Three sides of a drone's electronics bay need closing, which makes 900 pieces a year. Each piece stands upright between two 2 mm plates whose inner faces are 40 mm apart; screwed standoffs elsewhere hold that distance. Measured from the middle of the side, both plates have slots 26 mm long and 1.8 mm wide, centred at ±62 mm. Blocks at the corners leave 200.9 mm between them. The wall keeps out grass and fingers and carries no working load. It is dropped into the lower plate by hand and trapped when the upper one goes on. Live 44 V terminals sit behind it.

With live terminals close by, the wall should insulate, so it is 1.6 mm FR4, routed flat with no bends or screws. That thickness has 0.2 mm of play in the slots.

The panel is 200 mm long and 39.9 mm high. The missing 0.1 mm matters: the standoffs must set the plates' distance, and a tall wall would hold them apart. Two 24 mm tabs on each long edge stand out 2 mm, flush with the plates' outer faces. A round cutter would leave a fillet at each tab's root and keep the wall from seating, so a 1.1 mm radius relief is cut into the edge beside every tab. The piece is the same either way up and either way round, so it can't be fitted wrongly.

CAD program (build123d, mm):

```python
"""Wall, drawn lying flat: x runs along the side from its middle, y is the height from mid-height, z the thickness."""

from build123d import *

SHEET = 2  # the plates above and below
PANEL = 1.6  # the wall's own thickness
ROUTER_R = 1.1
TAB = 24
BODY_GAP = 40
WALL_LENGTH = 200
WALL_TABS = (-62, 62)
WALL_PLAY = 0.1


def tabbed_panel(length, height, tabs):
    """A panel with tabs on both long edges, and a cutter relief at each tab's root."""
    with BuildSketch() as s:
        Rectangle(length, height)
        with Locations([(x, 0) for x in tabs]):
            Rectangle(TAB, height + 2 * SHEET)
            with GridLocations(TAB + 2 * ROUTER_R, height, 2, 2):
                Circle(ROUTER_R, mode=Mode.SUBTRACT)
    return s.sketch


with BuildPart() as p:
    extrude(tabbed_panel(WALL_LENGTH, BODY_GAP - WALL_PLAY, WALL_TABS), PANEL)

result = p.part
```
